Three of these planet wheels share the load in the last stage of a nutrunner's planetary gear, so 900 are needed a year.

Each meshes with an 18-tooth sun (profile shift +0.42, 12.44 over the tips) and a 69-tooth ring (tips 40.7, roots 43.3). Both have module 0.6 and 20° pressure angle. The planet pins stand 13.25 mm from the common axis.

Each wheel turns on a hard 7 mm pin, on three needle cages side by side. A cage is 10 long, runs in a 10 mm bore and is rated 3.6 kN. Between the carrier's washers there are 30.3 mm, and the carrier's window is 18.4 wide.

The carrier delivers 156 N m at the end of a tightening. Everything is packed in grease.

The pin load comes first: 156 N m / (3 × 13.25 mm) = 3.9 kN. One cage is rated below that, so all three are used and the wheel is 30 wide, with 0.3 of end play.

Half the difference between ring and sun is 25.5 teeth. I take 25 and a profile shift of +0.21 to suit the 13.25 centre distance. The roots come to 13.75 and the tips to 16.4, which clears the sun's roots by 0.15 and the window by 1.0 a side. Between the roots and the bore 1.9 mm remain, about 1.4 times the tooth height.

The bore is the needles' outer raceway, so it must be as hard as the flanks. 16MnCr5 is turned, hobbed right through and carburised, and the bore is then ground. The teeth are small, so the case stays thin, to keep a tough core. Each end has a 0.3 chamfer.

The model, in FreeCAD:

```python
"""Second planet."""

import math

import FreeCAD as App
import Part
from FreeCAD import Vector


class Gear:
    """Involute teeth, one of them on +x; their tips are turned down by short modules."""

    def __init__(self, module, teeth, shift=0, backlash=0.06, short=0, pressure=20):
        self.module = module
        self.teeth = teeth
        self.shift = shift
        self.backlash = backlash
        self.pressure = pressure
        self.pitch = module * teeth
        self.tip = self.pitch + 2 * module * (1 + shift - short)
        self.root = self.pitch - 2 * module * (1.25 - shift)


def polar(r, angle):
    return Vector(r * math.cos(math.radians(angle)), r * math.sin(math.radians(angle)), 0)


REAR = Vector(0, 0, 1)
PLANET_2 = Gear(0.6, 25, 0.21, 0.05, 0.05)
K7X10 = (7, 10, 10)  # 3.6 kN; three of them bear a second planet's 3.9 kN
PLANET_2_W = 3 * K7X10[2]


def bush(bore, outside, length, edge):
    tube = Part.makeCylinder(outside / 2, length).cut(Part.makeCylinder(bore / 2, length))
    rims = [e for e in tube.Edges if isinstance(e.Curve, Part.Circle)]
    return tube.makeChamfer(edge, rims)


def flank(gear, inner, outer):
    """Radius and angle off a tooth's middle, along its side from the inner diameter to the outer."""
    pressure = math.radians(gear.pressure)
    base = gear.pitch / 2 * math.cos(pressure)
    thickness = gear.module * (math.pi / 2 + 2 * gear.shift * math.tan(pressure)) - gear.backlash
    first = max(base, inner / 2)
    side = []
    for k in range(5):
        r = first + (outer / 2 - first) * (k / 4) ** 1.5
        roll = math.acos(min(1, base / r))
        angle = thickness / gear.pitch + math.tan(pressure) - pressure - math.tan(roll) + roll
        side.append((r, math.degrees(angle)))
    return [(inner / 2, side[0][1]), *side] if first > inner / 2 else side


def teeth(gear, inner, outer):
    """A gear's outline: one tooth and its gap, patterned round the axis."""
    side, step = flank(gear, inner, outer), 360 / gear.teeth
    rise, fall = ([polar(r, way * a) for r, a in side] for way in (-1, 1))

    sides = []
    for points in (rise, fall):
        curve = Part.BSplineCurve()
        curve.interpolate(points[-5:])
        edges = [curve.toShape()]
        if len(points) > 5:
            edges = [Part.LineSegment(points[0], points[1]).toShape()] + edges
        sides.append(edges)

    tip = Part.Arc(rise[-1], Vector(outer / 2, 0, 0), fall[-1]).toShape()
    root = Part.Arc(fall[0], polar(inner / 2, step / 2), polar(inner / 2, step - side[0][1])).toShape()
    tooth = [*sides[0], tip, *reversed(sides[1]), root]
    return Part.Wire([edge.rotated(Vector(), REAR, k * step) for k in range(gear.teeth) for edge in tooth])


gear = PLANET_2

# The blank's seam is turned to -x, into a gap between two teeth
blank = bush(K7X10[1], gear.tip, PLANET_2_W, 0.3).rotated(Vector(), REAR, 180)

outline = Part.Face(teeth(gear, gear.root, gear.tip + 0.1))
toothed = outline.translated(REAR * -1).extrude(REAR * (PLANET_2_W + 2))

result = blank.common(toothed)
Part.show(result)
```
